- Rear half of the round housing of a drone's stabilised camera, 60,000 a year.
- Datum: the centre where the camera's axes meet; x across, y rearward, z up.
- Front half: meets this one at y 0. Its lip, 32.88 mm across, enters by 1 mm, in three tongues: at the top from x -2 to 2, at the bottom from x -10.6 to -8 and from x 7.2 to 8.8. Two M1.6 x 4 screws with 2.8 mm heads go forward into it at x ±6, z 11.4.
- Tilt motor on the x axis: a 16.4 mm round bell, end face at x 10.2, half held by each housing half. Its wires come through the middle.
- Opposite: a 7 mm bearing from x -13.3, with an 8.2 mm flange that rests at x -15.2.
- Surrounding fork: inner faces at x ±15.8, rear wall at y 19.4, and slants between them from x ±8.2, y 19.4 to x ±15.8, y 10.8. Flat wires, 0.5 mm thick, run along the rear wall and the slant on the motor's side, and come to 18.06 mm from the centre.
- A stop on the fork, radius 8.6 to 9.6 mm and 16° wide, points rearward and reaches in to x -14.4. This half must meet it at 45° of upward tilt.
- Motor torque up to 0.015 N m. Keep it light.

The housing has to turn inside a fork, so it is a sphere. A radius of 17.8 mm leaves 1.6 mm to the fork's rear wall, 1.2 mm to its slants and 0.26 mm to the wires, which must be bonded flat to the fork. Flats at x ±15.2 leave 0.6 mm at each side.

Die-cast A380 gives a 1.3 mm wall, stiff and light, that also spreads the camera's heat. The half is open at y 0 and drafted from there, except in the motor's seat, which is bored, and in the fine groove round the foot. If it were cast, the groove would undercut the draw by 0.07 mm at the rear: leave it out of the die and cut it after casting, with the halves screwed together. A straight floor in the stop's track would drag in the die, so it leans by 1.5° like the flat. For the same reason the two screw holes widen from 1.8 mm at y 0 to 1.9 mm under the heads.

Motor and bearing lie on the parting plane, so this half has half of each seat: 16.45 mm for the bell and 7.05 mm for the bearing. Casting alone won't hold 0.05 mm of play across two halves, and the bell's end face has no draft: cast both seats with 0.3 mm to spare on each face, so 15.85 and 6.45 mm across, with the end face drafted by 1.5° from x 10.5, and bore them to size with the halves screwed together. Keep these two halves as a pair. The lip's play lets them shift by over 0.1 mm, so when they are closed over the camera, line them up on close-fitting plugs in both seats before the screws are tightened. The bell is bonded in from the side once the halves are closed. A 3.4 mm way lets the wires through.

A plain 33 mm inside would fit over the front's lip with 0.12 mm of play at the mouth, but only 0.06 mm at the lip's tip, where the ball has narrowed to 32.94 mm. So where the three tongues enter, there is a step 1.2 mm deep, 33.06 mm across at the mouth and 33 mm at its floor, for draft. It leaves 0.18 mm of play at the mouth and 0.13 mm at the tip. It ends at the bosses, which have only 1.4 mm under the screw heads. Two bosses take the screws, whose heads sit in wells at y 1.4 and leave 2.6 mm of screw for the front half.

A curved track, 1 mm deep in the flat at x -15.2, clears the fork's stop and ends where the tilt must end.

The program draws the half as finished, with both seats bored and the groove cut. The die has the smaller seats and no groove.

CAD program (CadQuery, mm):

```python
"""Camera back."""

import math
import cadquery as cq

BALL_R = 17.8
BALL_FLAT = 15.2
BALL_FOOT = 16.4
BALL_WALL = 1.3
SERVO_CAN = 16.4
SERVO_L = 9.0
PITCH_RANGE = (-45, 135)
STOP_LUG = (8.6, 9.6, 1.4, 8)
PITCH_BACK = 19.2
FORK_IN = 15.8


def tan(degrees):
    return math.tan(math.radians(degrees))


def rod(x, z, y0, y1, d, draft):
    """A round bar along y: d across at y0, and tapering toward y1."""
    length = y1 - y0
    return cq.Workplane(obj=cq.Solid.makeCone(d / 2, d / 2 - length * tan(draft), length, cq.Vector(x, y0, z), cq.Vector(0, 1, 0)))


def prism(span, start, end, draft, r=0.0):
    """A rectangle (x0, x1, z0, z1) drawn along y, tapering toward its end."""
    x0, x1, z0, z1 = span
    by = abs(end - start) * tan(draft)
    first = cq.Sketch().rect(x1 - x0, z1 - z0)
    last = cq.Sketch().rect(x1 - x0 - 2 * by, z1 - z0 - 2 * by)
    if r:
        first = first.vertices().fillet(r)
        last = last.vertices().fillet(r - by)
    return (
        cq.Workplane("XZ", origin=((x0 + x1) / 2, start, (z0 + z1) / 2))
        .placeSketch(first, last.moved(cq.Location((0, 0, start - end))))
        .loft(ruled=True)
    )


MF74 = (4, 7, 2.5, 8.2, 0.6)
SEAT_PLAY = 0.05
BALL_SCREWS, BALL_SEAT = [(6, 11.4), (-6, 11.4)], 1.4  # x, z; y of their heads


def pitch_notch():
    """The lug's track, whose ends are the stops.

    Its floor leans in toward the rear like the flat, for draft, and is 0.2 clear of the lug at y = 0.
    """
    r0, _, height, half = STOP_LUG
    floor, lean = height + 0.2 - FORK_IN, 20 * tan(1.5)
    x0, x1 = 0.4 - FORK_IN, 0.4 - FORK_IN + height + 0.2
    start, end = -PITCH_RANGE[1] - half, -PITCH_RANGE[0] + half
    track = (
        cq.Workplane("XY")
        .polyline([(x0, r0 - 0.3), (x1, r0 - 0.3), (x1, 12), (x0, 12)])
        .close()
        .revolve(end - start, (0, 0, 0), (1, 0, 0))
        .rotate((0, 0, 0), (1, 0, 0), start)
    )
    behind = (
        cq.Workplane("XY", origin=(0, 0, -20))
        .polyline([(-20, -20), (floor - lean, -20), (floor + lean, 20), (-20, 20)])
        .close()
        .extrude(40)
    )
    return track.intersect(behind)


flats = (-BALL_FLAT, BALL_FLAT, -BALL_FOOT, 20)
room = (-12.4, PITCH_BACK - SERVO_L - 1.2, BALL_WALL - BALL_FOOT, 20)
inside = BALL_R - BALL_WALL
step = rod(0, 0, 0, 1.2, 2 * inside + 0.06, 1.43)  # room for the tongues of the front's lip
hollow = cq.Workplane("XZ").sphere(inside).union(step).intersect(prism(room, -0.5, BALL_R, 2.6))
(u, v), r = BALL_SCREWS[0], 2.6
boss = prism((u - r, 20, v - r, 20), 0, 18, -2, r)
hollow = hollow.cut(boss).cut(boss.mirror("YZ"))

half = cq.Workplane("XZ").sphere(BALL_R).intersect(prism(flats, 0, BALL_R + 1, 1.5)).cut(hollow)
for x, z in BALL_SCREWS:
    half = half.cut(rod(x, z, BALL_SEAT, 18, 3, -2)).cut(rod(x, z, 0, 2, 1.8, -2))

# For the pitch motor's bell and for the idler's bearing, as bored; the die leaves 0.3 on each face.
bell = cq.Workplane("YZ", origin=(PITCH_BACK - SERVO_L, 0, 0)).circle((SERVO_CAN + SEAT_PLAY) / 2).extrude(SERVO_L - 2)
wires = cq.Workplane("YZ", origin=(PITCH_BACK - SERVO_L - 4, 0, 0)).circle(3.4 / 2).extrude(5)
bearing = cq.Workplane("YZ", origin=(-20, 0, 0)).circle((MF74[1] + SEAT_PLAY) / 2).extrude(8)
half = half.cut(bell.union(wires)).cut(bearing).cut(pitch_notch())

# the ring round the ball's flat foot, which is cut after casting
ring = cq.Workplane("XZ").moveTo(8.6, -15.7).circle(0.3).revolve(360, (0, 0, 0), (0, 1, 0))
result = half.cut(ring)
```
